One G1/2 vacuum port of a robot's suction pump stays closed until somebody needs it, and this part closes it against 75 kPa of vacuum. From the top face of the anodised aluminium port block down, the port is a plain bore of 21.2 mm for 2.4 mm, then G1/2 thread to 10 mm deep, with open space of at least 5 mm below; an O-ring of 18.5 × 1.5 mm is to seal it. A hose elbow 26 mm away swings across, 6 mm above the face, and its hexagon reaches 7.2 mm toward the port. A fitter tightens the part to 5 N m with a 10 mm hexagon key and may reuse it, in damp air too. Yearly need: 6,000, at low cost.

Low cost at this volume means a piece that leaves the mould finished, thread and key socket included, in PA6-GF30.

Polyamide swells when damp, so the thread is moulded 0.18 mm under basic size, at 20.775 mm over the crests, held to ±0.1 mm.

The O-ring sits on a neck of 18.8 mm in the port's plain bore. It has 1.2 mm of room for a 1.5 mm cord, a squeeze of 20 % that does not depend on how tight the plug is. The head, 27.5 mm across, bears solidly on the block. At 3 mm high it passes under the elbow.

Tightening to 5 N m pulls with about 5/(0.2 × 0.021) = 1,200 N. Over 7.6 mm of engaged thread that is 3 to 4 MPa of shear. The socket is 7.5 mm deep for a good grip of the key. A 14 mm hollow from below leaves a 2.5 mm floor under it and keeps the stem from being a thick lump.

The model, in CadQuery:

```python
"""Large plug."""

from math import ceil, cos, radians, sin, tan
import cadquery as cq

G1_2, G1_2_PITCH = 20.955, 1.814
WHITWORTH_ANGLE, WHITWORTH_DEPTH = 55, 0.64  # degrees, and pitches
WALL = 2.5
DRAFT = 0.5
CORNER_R = 0.6  # inside corners
PLAY = 0.3  # the stem's tip is this much under the thread's root diameter
GLAND_DEPTH = 1.2
GLAND_R = 0.3
LARGE_ENTRY_D = 21.2
LARGE_ENTRY_L = 2.4
LARGE_HEAD_D, LARGE_HEAD_H, LARGE_HEAD_R = 27.5, 3, 1.5
LARGE_KEY = 10
LARGE_SOCKET_DEPTH = 7.5
LARGE_STEM_L = 11
LARGE_THREAD_PLAY = 0.18
LARGE_NECK_R = 1
LARGE_HOLLOW_D = 14
KEY_PLAY, SOCKET_CHAMFER, HEAD_DRAFT = 0.15, 0.2, 2
LARGE_PORT = (G1_2, G1_2_PITCH, LARGE_ENTRY_D, LARGE_ENTRY_L)


def lean(depth, angle=DRAFT):
    """How far a drafted wall leans over that depth."""
    return depth * tan(radians(angle))


def section(*corners):
    """The half section of a round feature, from (diameter, z) corners; a third number rounds that corner."""
    points = [(d / 2, z) for d, z, *_ in corners]
    half = cq.Sketch().polygon(points + points[:1])
    for d, z, *radius in corners:
        if radius:
            half = half.reset().vertices(cq.selectors.NearestToPointSelector((d / 2, z, 0))).fillet(*radius)
    return cq.Workplane("XZ").placeSketch(half.reset())


def thread_turn(d, pitch):
    """One turn of the groove of a right-hand Whitworth thread, rising from z = 0."""
    root, out = d / 2 - WHITWORTH_DEPTH * pitch, d / 2 + pitch / 20
    narrow = pitch / 12
    wide = narrow + lean(out - root, WHITWORTH_ANGLE / 2)
    helix = cq.Wire.makeHelix(pitch, pitch, root)
    return (
        cq.Workplane("XZ")
        .polyline([(root, -narrow), (out, -wide), (out, wide), (root, narrow)])
        .close()
        .sweep(cq.Workplane(obj=helix), isFrenet=True)
    )


def plug(head_d, head_h, head_r, stem_l, key, socket_depth, hollow_d, neck_r, gland_depth, thread_play, port_d, pitch, entry_d, neck_l):
    """A screw plug to ISO 228 with its thread moulded on. The solid head bears beside the stem; an O-ring in the neck seals in the port's entry."""
    thread = port_d - thread_play
    neck_d, tip_d, turn = entry_d - 2 * gland_depth, thread - 2 * WHITWORTH_DEPTH * pitch - PLAY, thread_turn(thread, pitch)
    hollow_top = head_h - socket_depth - WALL

    body = section((0, -stem_l), (tip_d, -stem_l), (thread, (thread - tip_d) / 2 - stem_l), (thread, -neck_l), (0, -neck_l)).revolve()
    for n in range(ceil((stem_l - neck_l) / pitch) + 1):
        body = body.cut(turn.translate((0, 0, (n - 0.25) * pitch - stem_l)))
    head = section(
        (0, -neck_l), (neck_d, -neck_l), (neck_d, 0, neck_r), (head_d, 0), (head_d - 2 * lean(head_h, HEAD_DRAFT), head_h, head_r), (0, head_h)
    ).revolve()
    socket_r = (key + KEY_PLAY + lean(socket_depth)) / 2 / cos(radians(30))  # to a corner
    socket = (
        cq.Workplane("XY", origin=(0, 0, head_h))
        .polyline([(socket_r * cos(radians(a)), socket_r * sin(radians(a))) for a in range(0, 360, 60)])
        .close()
        .extrude(-socket_depth, taper=DRAFT)
        .faces("<Z")
        .edges()
        .fillet(GLAND_R)
    )
    body = body.union(head).cut(socket)
    body = body.faces(">Z").edges("%LINE").chamfer(SOCKET_CHAMFER)

    # The hollow in the stem
    hollow = section(
        (0, -stem_l), (hollow_d, -stem_l), (hollow_d - 2 * lean(stem_l + hollow_top, HEAD_DRAFT), hollow_top, CORNER_R), (0, hollow_top)
    ).revolve()
    return body.cut(hollow)


result = plug(LARGE_HEAD_D, LARGE_HEAD_H, LARGE_HEAD_R, LARGE_STEM_L, LARGE_KEY, LARGE_SOCKET_DEPTH, LARGE_HOLLOW_D, LARGE_NECK_R, GLAND_DEPTH, LARGE_THREAD_PLAY, *LARGE_PORT)
```
